On a trailer dolly's left side, a skirt closes the gap between the arm's top cover and the wheels. Positions: y from the front, z from the ground, in mm.

- It hangs under the cover's top sheet, whose underside is at z 328.5. Four M6 screws come down through it, 13 mm in from its outer edge, at y 265, 500, 690 and 930.
- Its outer face is flush with that edge, and cuts through the tyres' width.
- Tyres are 305 across, centred at (156, 160), (560, 152) and (1016, 152). Keep 10 mm clear of them.
- A gear housing 100 across passes outward at (788, 231). It may be set from 3 lower to 22 higher.
- Cover and skirt come off together, straight up, with wheels and housing in place.
- It need only stand up to splashes, stones and a boot.
- 300 a year.

The skirt must hang from above and leave by the same way, so nothing in it may close under a wheel or the gear housing. It is an angle of 1.5 mm DC01, laser-cut, folded once and powder coated, from y 220 to 1000.

The 24 mm flange lies under the cover's top and has four 8.7 mm holes for pressed-in M6 nuts, so the screws need no spanner below.

The wall is scalloped to a radius of 166 round each axle, which leaves 13.6 mm to the tyres. It ends at z 160, the front axle's height. Below that, the arch would curl back in toward the front tyre: from 34 mm lower it would pass within 10 mm of the tyre on the way up, and from 66 mm lower it would catch.

For the housing, an arch of radius 54 is stretched by 22 up and down, so 4 mm remains over it at the highest setting. Below the housing's axis, the wall is cut away completely between the middle and rear axles.

The part in CadQuery (millimetres):

```python
"""Left skirt."""

import cadquery as cq

SHEET = 1.5
BEND_R = 2
ARM_OUT = 486
ARM_TOP = 330
SKIRT_FROM, SKIRT_TO = 220, 1000
SKIRT_FLANGE = 24
SKIRT_SCREW_X, SKIRT_SCREW_Y = 473, (265, 500, 690, 930)
ARCH_R, REDUCER_ARCH_R = 166, 54
TYRE_R = 152.4
STAGGER = 8
FRONT, MIDDLE, REAR = (156, TYRE_R + STAGGER), (560, TYRE_R), (1016, TYRE_R)
AXLES = (FRONT, MIDDLE, REAR)
MOTOR = ((MIDDLE[0] + REAR[0]) / 2, 230.6)  # axis of the gear housing, the reducer, before it is set lower or higher
TAKE_UP = 22
CLINCH_HOLE = 8.7


def make_right_skirt():
    top = ARM_TOP - SHEET
    bend = BEND_R + SHEET
    skirt = (
        cq.Workplane("XZ", origin=(0, SKIRT_FROM, 0))
        .moveTo(ARM_OUT, FRONT[1])
        .lineTo(ARM_OUT, top - bend)
        .tangentArcPoint((ARM_OUT - bend, top), relative=False)
        .lineTo(ARM_OUT - SKIRT_FLANGE, top)
        .lineTo(ARM_OUT - SKIRT_FLANGE, top - SHEET)
        .lineTo(ARM_OUT - bend, top - SHEET)
        .tangentArcPoint((ARM_OUT - SHEET, top - bend), relative=False)
        .lineTo(ARM_OUT - SHEET, FRONT[1])
        .close()
        .extrude(-(SKIRT_TO - SKIRT_FROM))
    )

    # scallops for the tyres and the reducer
    side = cq.Workplane("YZ", origin=(ARM_OUT, 0, 0))
    tyres = side.pushPoints(AXLES).circle(ARCH_R).extrude(-SHEET)
    reducer = (
        side.center(*MOTOR)
        .slot2D(2 * TAKE_UP + 2 * REDUCER_ARCH_R, 2 * REDUCER_ARCH_R, 90)
        .extrude(-SHEET)
    )
    below = (
        side.center(MOTOR[0], MOTOR[1] / 2)
        .rect(REAR[0] - MIDDLE[0], MOTOR[1])
        .extrude(-SHEET)
    )
    skirt = skirt.cut(tyres).cut(reducer).cut(below)

    return (
        skirt.copyWorkplane(cq.Workplane("XY", origin=(0, 0, top)))
        .pushPoints([(SKIRT_SCREW_X, y) for y in SKIRT_SCREW_Y])
        .hole(CLINCH_HOLE, SHEET)
    )


result = make_right_skirt().mirror("YZ")
```
